A meter talks to a reader's optical probe by infrared light, through two round holes of 4.6 mm, 8 mm apart, in its polycarbonate front cover. This part passes the light both ways, closes the holes to IP54 and holds a loose steel ring, 28 mm across with a 15 mm bore and 0.8 mm thick, which lies flush in the cover's inner face round a 14.6 mm land with the holes in it. The probe's seat is 2 mm in front of that inner face and must stay free; transmitter and receiver, up to 2.1 mm high, sit behind the holes on a live board 12.5 mm from the inner face. Yearly need: 200,000.

Three jobs fall on one part: guiding light, sealing, and keeping the ring in place. It is moulded in smoked polycarbonate that passes infrared, and welded by ultrasound to the cover's polycarbonate.

The flange is a disc of 20 mm, 1.2 mm thick. It reaches 2.5 mm over the ring's inner edge, so the ring needs no fastening of its own. The weld must therefore lie inside the ring: a ridge of 13.6 mm mean diameter meets the 14.6 mm land and encloses both holes.

Two studs of 4.4 mm enter the holes with 0.1 mm of play. They are 1.7 mm high and stop 0.3 mm below the seat, so the probe rests on the cover and does not scratch them.

Behind each stud a separate leg, 3.4 mm thick at the root, leads to its own component, which helps to keep sent and received light apart. After welding the legs end 3.1 mm from the board, 1 mm clear of the receiver.

The model, in FreeCAD:

```python
"""Port lens."""

import math
import FreeCAD as App
import Part
from FreeCAD import Vector

FRONT = 63
WALL = 2.5
DRAFT = 1
PLAY = 0.2
ROOF = FRONT - WALL
EYE_D = 4.6
EYES = [(-4, 0), (4, 0)]
RING_BORE = 15
LENS_T = 1.2
RIDGE_W, RIDGE_H = 0.5, 0.3  # energy directors of the ultrasonic welds, drawn before they melt flat
LENS_Z = ROOF - RIDGE_H
BOARD_Z = 46.4
BOARD_T = 1.6
BOARD_TOP = BOARD_Z + BOARD_T


def director(z, d):
    """The ridge that starts an ultrasonic weld, along a circle of diameter d."""
    slope = RIDGE_H * math.tan(math.radians(30))
    outer = (d + RIDGE_W) / 2
    inner = (d - RIDGE_W) / 2
    ridge = Part.makeCone(outer, outer - slope, RIDGE_H, Vector(0, 0, z))
    return ridge.cut(Part.makeCone(inner, inner + slope, RIDGE_H, Vector(0, 0, z)))


def light_legs(places, d, clear=1.6):
    length = LENS_Z - LENS_T - BOARD_TOP - clear
    end_r = d / 2 - length * math.tan(math.radians(DRAFT))
    return [Part.makeCone(d / 2, end_r, length, Vector(x, y, -LENS_T), Vector(0, 0, -1))
            for x, y in places]


lens = Part.makeCylinder((RING_BORE + 5) / 2, LENS_T, Vector(0, 0, -LENS_T))
eyes = [Part.makeCylinder((EYE_D - PLAY) / 2, WALL - 0.8, Vector(x, y, 0)) for x, y in EYES]
legs = light_legs(EYES, 3.4, clear=2.8)  # over a receiver 2.1 high
ridge = director(0, RING_BORE - 1.4)

result = lens.multiFuse(eyes + legs + [ridge]).removeSplitter()
Part.show(result)
```
